Behind a simulator's cabin is an open landing. Its right rear corner needs an outer panel that carries the body's lines round from the side to the tail. A separate handrail takes people's weight.

Position x runs forward from the cab's centre, z up from the hall floor, y out from the centreline.

- Below: the top edge of a side panel, level at z = 3,580.
- Above: a capping strip whose underside rises forward at 21°, from z = 3,875 at x = −3,110.
- In front: a panel whose edge falls from x = −2,268, z = 4,198 to x = −1,392, z = 3,650, then rounds on a radius of 390 to level at x = −1,185, z = 3,590. An open seam of 10 is wanted.
- Behind: the tail's flat panel ends at y = 1,520, with the same seam.
- Body corner: radius 300.
- Fixing blocks sit behind it at z = 3,970 on a rib at x = −2,080, and at z = 3,720 on the rear face.

Six a year.

One formed panel takes in the side, the rounded corner and the strip of rear face in to y = 1,530. No joint falls on the curve, where it would be hardest to align.

ABS is thermoformed over a plug, which suits a large, doubly curved skin at this number. The rear face splays 2° forward as it runs outward and the side narrows toward the tail, so the two stand at more than a right angle and the panel pulls off the plug.

The outline is then routed: level along the bottom, 21° along the top, and following the falling seam in front. Its highest point is therefore at x = −2,280. A short upright edge of 15 ends the front, because a feathered tip would chip. Just behind it, the last 110 of the falling edge is hollowed to a radius of 400, because the panel in front curves there: a straight edge would stand 4 into the seam at its middle and narrow it to 6 instead of 10.

The wall is 9.3 after forming. The panel is bonded to the blocks and to the panel below, so no screws show, and then painted.

The model, in CadQuery:

```python
"""Parapet right. Here y runs to the left from the centreline, so this panel lies at negative y."""

import math
import cadquery as cq

DISPLAY_X = 800
DISPLAY_Z = 5200
DISPLAY_R = 2990
CHINE_Z = 2930
WAIST_Z = 3580
CORNER_R = 300
CHINE_R = 150
SKIRT_RUN = 6.5
TAIL_LEAN = 0.06
CORNER_DRAFT = 0.035  # the side fairings draw forward from the tail seams
BOND = 0.15
AFT_WALL = 9.3
TAIL_X = -3110
TAIL_SEAM_Y = 1530
PARAPET_Z, PARAPET_SLOPE = 3875, 21  # the parapet's top at the tail, and its rise toward the nose
SCOOP_TIP, SCOOP_KNEE, SCOOP_FRONT, CREASE_END = (-2700, 3600), (-1450, 2930), (800, 3200), (-430, 5150)  # x, z
SCOOP_DEPTH = 95
SWEEP_KNEE = -1300
SWEEP_TOP_X = -2280
SWEEP_R = 400
CORNER_AXIS = (-2100, 1000)  # the sections of the rear corners fan out from here


def polar(r, angle):
    return r * math.cos(math.radians(angle)), r * math.sin(math.radians(angle))


def ramp(t, ease):
    """Nothing below zero and t above it, with a round knee."""
    return 0 if t < -ease else t if t > ease else (t + ease) ** 2 / (4 * ease)


def greater(a, b, ease):
    return a + ramp(b - a, ease)


def lesser(a, b, ease):
    return a - ramp(a - b, ease)


def above(x, z, a, b):
    """How far x, z lies above the line from a to b."""
    return ((z - a[1]) * (b[0] - a[0]) - (x - a[0]) * (b[1] - a[1])) / math.dist(a, b)


def bowl(x, z):
    """Half breadth of the display sphere, and of the side shell that tapers aft from it."""
    return math.sqrt(DISPLAY_R ** 2 - (z - DISPLAY_Z) ** 2) - (DISPLAY_X - x) ** 2 / 19000


def flank(x, z):
    """Half breadth of the cab's side: the bowl, flared above the crease, and the fairing with its scoop."""
    aft = (DISPLAY_X - x) / (DISPLAY_X - TAIL_X)
    crease = above(x, z, SCOOP_TIP, CREASE_END)
    fairing = 2490 - 0.125 * ramp(DISPLAY_X - 300 - x, 300) + 0.17 * (z - 3200) - (0.42 - 0.36 * aft) * ramp(3250 - z, 400)
    scoop = lesser(0.42 * above(x, z, SCOOP_KNEE, SCOOP_FRONT), 0.3 * above(x, z, SCOOP_TIP, SCOOP_KNEE), 60)
    scoop = ramp(lesser(lesser(scoop, -0.16 * crease, 20), SCOOP_DEPTH, 50), 18)
    return greater(bowl(x, z) + 0.1 * ramp(crease, 50), fairing - scoop, 50)


def tuck(z):
    """How far the skirt has turned in below the chine: an arc, then a shallow slope."""
    drop, arc = max(CHINE_Z - z, 0), CHINE_R * math.sin(math.atan(SKIRT_RUN))
    return CHINE_R - math.sqrt(CHINE_R ** 2 - min(drop, arc) ** 2) + SKIRT_RUN * max(drop - arc, 0)


def breadth(x, z):
    """Half breadth aft of the nose seam, where the skirt turns in under the chine."""
    return flank(x, z) - tuck(z)


def tail(z):
    """x of the rear face, which leans a little and turns in under the chine."""
    return TAIL_X + TAIL_LEAN * (PARAPET_Z - z) + tuck(z)


def body_skin(x, y, z):
    """How far a point lies outside the sides and the rounded rear corners."""
    r = CORNER_R
    a, b = y - breadth(min(x, DISPLAY_X), z) + r, tail(z) + CORNER_DRAFT * (y - TAIL_SEAM_Y) - x + r
    return (math.hypot(a, b) if a > 0 and b > 0 else max(a, b)) - r


def parapet(x):
    return PARAPET_Z + (x - TAIL_X) * math.tan(math.radians(PARAPET_SLOPE))


def spread(a, b, step):
    count = max(round(abs(b - a) / step), 1)
    return [a + (b - a) * k / count for k in range(count + 1)]


def levels(z0, z1, step=40):
    """Heights at even steps along a section, closer where it turns in under the chine."""
    heights = [z1]
    while heights[-1] > z0:
        z = heights[-1]
        while math.hypot(heights[-1] - z, tuck(z) - tuck(heights[-1])) < step:
            z -= 0.05 if z < CHINE_Z else 1
        heights.append(z)
    return heights[::-1]


def on_skin(skin, station, z, inset=0):
    """The point of a section (x, y, bearing) at height z, inset below the outer face."""
    (x, y, angle), low, high = station, 0, 3500
    c, s = polar(1, angle)
    at = lambda r, side=0, up=0: skin(x + r * c - side * s, y + r * s + side * c, z + up)
    for _ in range(26):
        r = (low + high) / 2
        low, high = (low, r) if at(r) > 0 else (r, high)
    out, side, up = at(r + 0.2) - at(r - 0.2), at(r, 0.2) - at(r, -0.2), at(r, 0, 0.2) - at(r, 0, -0.2)
    back = inset * math.hypot(out, side, up) / (out ** 2 + up ** 2)
    return cq.Vector(x + (r - back * out) * c, y + (r - back * out) * s, z - back * up)


def section_line(skin, station, heights, inset):
    points = [on_skin(skin, station, z, inset) for z in heights]
    return cq.Edge.makeSpline(points, parameters=list(range(len(points))))


def band(outer, inner):
    return cq.Wire.assembleEdges([
        outer,
        cq.Edge.makeLine(outer.endPoint(), inner.endPoint()),
        inner,
        cq.Edge.makeLine(inner.startPoint(), outer.startPoint()),
    ])


def lofted(skin, stations, heights, wall):
    """The wall through a row of sections."""
    return cq.Solid.makeLoft([band(*(section_line(skin, s, heights, inset) for inset in (0, wall))) for s in stations], True)


def abeam(x0, x1, step=80):
    return [(x, CORNER_AXIS[1], 90) for x in spread(x0, x1, step)]


CORNER = [(*CORNER_AXIS, a) for a in [*spread(92, 116, 2), *spread(117, 147, 1), 149, 151, 154]]
PARAPET_LINES = body_skin, abeam(-1100, CORNER_AXIS[0], 50) + CORNER, levels(WAIST_Z - 80, 4300), AFT_WALL
FAR = 7000


def sweep_line():
    """x, z of the seam under the side shell: level, then round the knee and up to the parapet."""
    rise = math.atan2(parapet(SWEEP_TOP_X) - WAIST_Z, SWEEP_KNEE - SWEEP_TOP_X)
    centre = SWEEP_KNEE + SWEEP_R * math.tan(rise / 2)
    knee = [(centre - SWEEP_R * math.sin(t), WAIST_Z + SWEEP_R - SWEEP_R * math.cos(t)) for t in (0, rise / 2, rise)]
    run = (parapet(knee[2][0]) - knee[2][1]) / (math.tan(rise) + math.tan(math.radians(PARAPET_SLOPE)))
    return [*knee, (knee[2][0] - run, parapet(knee[2][0] - run))]


PARAPET_OUTLINE = [(TAIL_X - 50, WAIST_Z + BOND), (sweep_line()[1][0], WAIST_Z + BOND), *sweep_line()[1:], (TAIL_X - 50, parapet(TAIL_X - 50))]


def trimmed(lines, outline):
    knee = cq.Edge.makeThreePointArc(*(cq.Vector(x, z, 0) for x, z in sweep_line()[:3]))
    middle = knee.positionAt(0.75)
    region = (
        cq.Workplane("XZ", origin=(0, TAIL_SEAM_Y, 0))
        .moveTo(*outline[2])
        .threePointArc((middle.x, middle.y), outline[3])  # hollow, so that the seam stays even round the knee
        .lineTo(*outline[4])
        .lineTo(*outline[5])
        .lineTo(*outline[0])
        .lineTo(*outline[1])
        .close()
        .extrude(-FAR)
    )
    return cq.Workplane(obj=lofted(*lines)).intersect(region)


def make_parapet_left():
    return trimmed(PARAPET_LINES, PARAPET_OUTLINE)


result = make_parapet_left().mirror("XZ")
```
